Four brackets a year, two at each side of a drone's hub, carry its flat battery packs outboard. Measured from the hub's centre, with x outward and z up from the middle plane, the hub's two plates have inner faces at z = ±15 and end at x = 124. Vertical M3 bolts cross that gap at x = 107 and 118. A tray lies on the bracket at z = -17 and is screwed down with M3 at x = 205 and 268. The pack above it reaches from x = 139.5 to 301.5 and up to z = 20; a rubber cap on an M3 screw at z = 24 holds its inner end down, and a 3 mm pad lies behind it. For hard landings, margin included, each bracket must take 200 N downward, spread along the pack.

All the loads lie in one upright plane, so a flat profile does the whole job: a tongue between the hub plates, an upright at the pack's end and an arm under the tray. I laser cut it from 6 mm 6061-T6, then drill and tap the edges. Six millimetres leaves 1.4 mm on each side of the hub bolts.

The arm tapers from 12 mm deep at the root to 5 mm at the tip, as the bending falls off. At the root, 200 N x 84 mm on a 6 x 12 mm section gives 117 MPa. The weakest place is the tapped hole at x = 205, where half the width is gone: about 155 MPa, against 240 at yield. The inner corner above the arm has a 2.5 mm radius.

The upright rises to z = 32 to hold the cap's screw, and its outer face at x = 136.5 leaves the pad its 3 mm. It ends level with the underside of the arm's root, at z = -29: nothing needs it lower, and running on to z = -48 would add 19 mm of dead weight, 3.7 g on each bracket. Tumbling removes the burrs.

The part in build123d (millimetres):

```python
"""Battery bracket. Its tongue lies between the hub plates.

It is drawn on its side: x runs outward from the hub's centre, y is up from the middle plane, and z runs through the sheet.
"""

from collections import namedtuple
from build123d import *

M3_CLEAR = 3.2
PITCH = {3: 0.5, 4: 0.7, 5: 0.8}
TAP_RUN_OUT = 2  # core hole beyond a blind thread
THICK = 3
CLAMP_H = 15
HUB_X = 124
PACK = (162, 228, 31)
PACK_Z = -14
BRACKET_T, BRACKET_BOLT_X, TONGUE_X, UPRIGHT_W, UPRIGHT_TOP, BRACKET_TIP, TRAY_SCREW_XS = 6, 118, 102, 12, 32, 280, (205, 268)
BRACKET_ARM, BRACKET_FILLET = (12, 5), 2.5  # depth at the root and at the tip
PACK_PAD = (120, 20, 3)
KEEPER_CAP = (8, 10)
PACK_TOP = PACK_Z + PACK_PAD[2] + PACK[2]
HANGER_X = 107
UP = (Align.CENTER, Align.CENTER, Align.MIN)
Bore = namedtuple("Bore", "at along d depth kind sink", defaults=("drilled", 0))  # kind: drilled, flat, reamed, tapped or blind (a blind thread)


def frame(at, z, x=None):
    return Plane(origin=at, x_dir=x, z_dir=z).location


def cut_bores(bores):
    for b in bores:
        with Locations(frame(b.at, b.along)):
            Cylinder(b.d / 2, b.depth, align=UP, mode=Mode.SUBTRACT)
            if b.kind == "blind":
                Cylinder((b.d - PITCH[b.d]) / 2, b.depth + TAP_RUN_OUT, align=UP, mode=Mode.SUBTRACT)
            if b.sink:
                Cone(b.sink / 2, b.d / 2, (b.sink - b.d) / 2, align=UP, mode=Mode.SUBTRACT)


def arm_depth(x):
    root, tip = BRACKET_ARM
    return round(tip + (root - tip) * (BRACKET_TIP - x) / (BRACKET_TIP - HUB_X - UPRIGHT_W), 1)


BRACKET_BORES = [*[Bore((x, CLAMP_H, BRACKET_T / 2), (0, -1, 0), M3_CLEAR, 2 * CLAMP_H) for x in (HANGER_X, BRACKET_BOLT_X)],
                 *[Bore((x, PACK_Z - THICK, BRACKET_T / 2), (0, -1, 0), 3, arm_depth(x) + 0.2, "tapped") for x in TRAY_SCREW_XS],
                 Bore((HUB_X + 0.5, PACK_TOP + KEEPER_CAP[0] / 2, BRACKET_T / 2), (1, 0, 0), 3, UPRIGHT_W, "tapped")]

inner, seat = HUB_X + 0.5, PACK_Z - THICK
outer = inner + UPRIGHT_W
with BuildPart() as bracket:
    with BuildSketch() as side:
        Polygon((TONGUE_X, -CLAMP_H), (inner, -CLAMP_H), (inner, seat - BRACKET_ARM[0]), (outer, seat - BRACKET_ARM[0]), (BRACKET_TIP, seat - BRACKET_ARM[1]), (BRACKET_TIP, seat),
                (outer, seat), (outer, UPRIGHT_TOP), (inner, UPRIGHT_TOP), (inner, CLAMP_H), (TONGUE_X, CLAMP_H), align=None)
        fillet(side.vertices().filter_by(lambda v: v.Y > CLAMP_H + 1 or (v.Y < seat - 1 and abs(v.X - outer) > 0.01)), 3)  # the underside is almost straight at the arm's root
        fillet(side.vertices().sort_by_distance((outer, seat))[0], BRACKET_FILLET)
    extrude(amount=BRACKET_T)
    cut_bores(BRACKET_BORES)

result = bracket.part
```
